- Output shaft of a small gearbox; it carries a sweeping brush under a robot vacuum.
- Datum: the gearbox's inner thrust face as 0, heights positive upward.
- Driven by an acetal pinion of 10 teeth, module 0.5, shift +0.3, at 16.25 mm centre distance, from 0.2 to 4.2. The pinion's own wheel starts at 4.2. The motor's pinion, 6.3 mm across, turns on the spindle's own axis from 3.7 up.
- Bearing: acetal bore from 0 to -14.8, 8.3 mm across at the top and 8.0 at the bottom.
- Brush: its top lies at -15.8, with a 5.1 mm square socket, 3 mm deep. A 2.2 mm screw from below reaches 4.9 mm past the socket's floor. A felt washer, 14 mm across with a 7.9 mm hole and 1 mm thick, fills the gap between bearing and brush.
- Ratio of this stage 5.5 to 1.
- 0.12 N m at peak, 150 rpm.
- Hair, dust and damp at the lower end.
- Yearly need 200,000.

Gear, journal and drive post are one nylon moulding, so the torque crosses no joint. Nylon runs well against the acetal of both pinion and bearing.

The gear has 55 teeth with a shift of -0.3 and is 3 mm thick, which leaves 1 mm under the next wheel and 0.5 mm under the motor's pinion. Between hub and rim it is thinned from both sides. The journal tapers from 8.06 mm along with its bore, so it draws from the mould and keeps about 0.24 mm of clearance.

A 5 mm square post turns the brush. At peak it sees 120/(0.208 × 5³) = 4.6 MPa in torsion, so the screw has only to hold the brush on. Its 1.7 mm pilot hole is 6 mm deep. From above, a 4.2 mm hollow keeps the wall of the journal's upper 11.5 mm near 2 mm and prevents sinks there; 1.5 mm of solid nylon separates the two holes. The journal's lowest 4.5 mm are thicker, 3 mm round the pilot hole and solid above it, so they can sink, which adds to the clearance: measure the journal there on the first mouldings.

The part in build123d (millimetres):

```python
"""Brush spindle. z = 0 is the gearbox's outer back, 2.2 mm below the brief's datum."""

import math
from build123d import *

DRAFT = 0.6
LEAN = math.tan(math.radians(DRAFT))
SMALL_PILOT = 1.7
SIDES = (1, -1)  # the two flanks of a tooth
PRESSURE_ANGLE, SHIFT, BACKLASH = 20, 0.3, 0.08
SIDE_STAGES = [(0.5, 10, 55), (0.5, 10, 55)]


def polar(radius, angle, centre=(0, 0)):
    return centre[0] + radius * math.cos(math.radians(angle)), centre[1] + radius * math.sin(math.radians(angle))


SIDE_BOX_Z = 23
POST_SQUARE = 5
HUB_Z = (2.6, 9.4)


def box(x0, x1, y0, y1, r=0):
    return polygon([(x0, y0), (x1, y0), (x1, y1), (x0, y1)], r)


def oblong(width, depth, at=(0, 0), r=0, angle=0):
    return Pos(*at) * Rot(0, 0, angle) * box(-width / 2, width / 2, -depth / 2, depth / 2, r)


def polygon(points, r=0):
    face = Face(Wire.make_polygon(points))
    face = face if face.normal_at().Z > 0 else Face(Wire.make_polygon(points[::-1]))
    return face.fillet_2d(r, face.vertices()) if r else face


def discs(d, *points):
    return [Pos(*p) * Face(Wire.make_circle(d / 2)) for p in points or [(0, 0)]]


def drafted(outlines, start, end, draft=DRAFT, along="z"):
    """Solids from outlines that lie at start and narrow toward end. Along x the outlines are (y, z), along y they are (x, z)."""
    plane, way = {"z": (Plane.XY, 1), "x": (Plane.YZ, 1), "y": (Plane.XZ, -1)}[along]
    start, end, solids = way * start, way * end, []
    for outline in outlines if isinstance(outlines, list) else [outlines]:
        for face in outline.faces():
            solid = Solid.extrude(Pos(0, 0, start) * face, (0, 0, end - start))
            if draft:
                sides = [f for f in solid.faces() if abs(f.normal_at().Z) < 1e-6]
                solid = solid.draft(sides, Plane((0, 0, start), z_dir=(0, 0, end - start)), draft)
            solids.append(plane.location * solid)
    return solids


def pad(outlines, start, end, draft=DRAFT, along="z"):
    add(drafted(outlines, start, end, draft, along))


def pocket(outlines, start, end, draft=DRAFT, along="z"):
    add(drafted(outlines, start, end, draft, along), mode=Mode.SUBTRACT)


def pilot_holes(d, points, mouth, floor):
    """Drafted holes for thread-forming screws, d across half way down."""
    return drafted(discs(d + abs(mouth - floor) * LEAN, *points), mouth, floor)


def pilots(d, points, mouth, floor):
    add(pilot_holes(d, points, mouth, floor), mode=Mode.SUBTRACT)


def teeth(module, count, shift, gap_behind=False):
    """Involute outline with a tooth on +x, or with a gap on -x."""
    alpha = math.radians(PRESSURE_ANGLE)
    involute = lambda a: math.tan(a) - a
    pitch = module * count / 2
    base, tip, root = pitch * math.cos(alpha), pitch + module * (1 + shift), pitch - module * (1.25 - shift)
    half = lambda r: math.degrees((math.pi / 2 + 2 * shift * math.tan(alpha) - BACKLASH) / count + involute(alpha) - involute(math.acos(min(base / r, 1))))
    foot, step, edges = max(base, root), 360 / count, []
    foot = root if foot - root < 0.05 else foot
    for k in range(count):
        middle = k * step + (180 + step / 2 if gap_behind else 0)
        at = lambda r, way: polar(r, middle + way * half(r))
        for way in SIDES:
            edges.append(Edge.make_three_point_arc(at(foot, way), at((foot + tip) / 2, way), at(tip, way)))
            if foot > root:
                edges.append(Edge.make_line(at(root, way), at(foot, way)))
        edges.append(Edge.make_line(at(tip, -1), at(tip, 1)))
        edges.append(Edge.make_line(at(root, 1), polar(root, middle + step - half(root))))
    return Face(Wire(edges))


def gear_web(module, count, hub_r, low, high):
    """Thins a wheel between hub and rim from both sides."""
    rim = module * (count / 2 - 1.55) - 1.2
    if rim - hub_r > 1.5:
        ring = discs(2 * rim)[0] - discs(2 * hub_r)[0]
        add(drafted(ring, low, low + 0.9, 0) + drafted(ring, high, high - 0.9, 0), mode=Mode.SUBTRACT)


SIDE_FACE, SIDE_GEAR_Z = 3, (2.4, 9.4)

module, _, count = SIDE_STAGES[1]
low, neck, tip = SIDE_GEAR_Z[0], HUB_Z[1] - SIDE_BOX_Z, HUB_Z[1] - SIDE_BOX_Z - 3
with BuildPart() as spindle:
    pad(teeth(module, count, -SHIFT), low, low + SIDE_FACE, 0)
    gear_web(module, count, 5.5, low, low + SIDE_FACE)
    pad(discs(8.06), low, neck)
    pad(oblong(POST_SQUARE, POST_SQUARE, r=0.6), neck, tip, 0)
    pocket(discs(4.2), low + SIDE_FACE, tip + 7.5)
    pilots(SMALL_PILOT, [(0, 0)], tip, tip + 6)

result = spindle.part
```
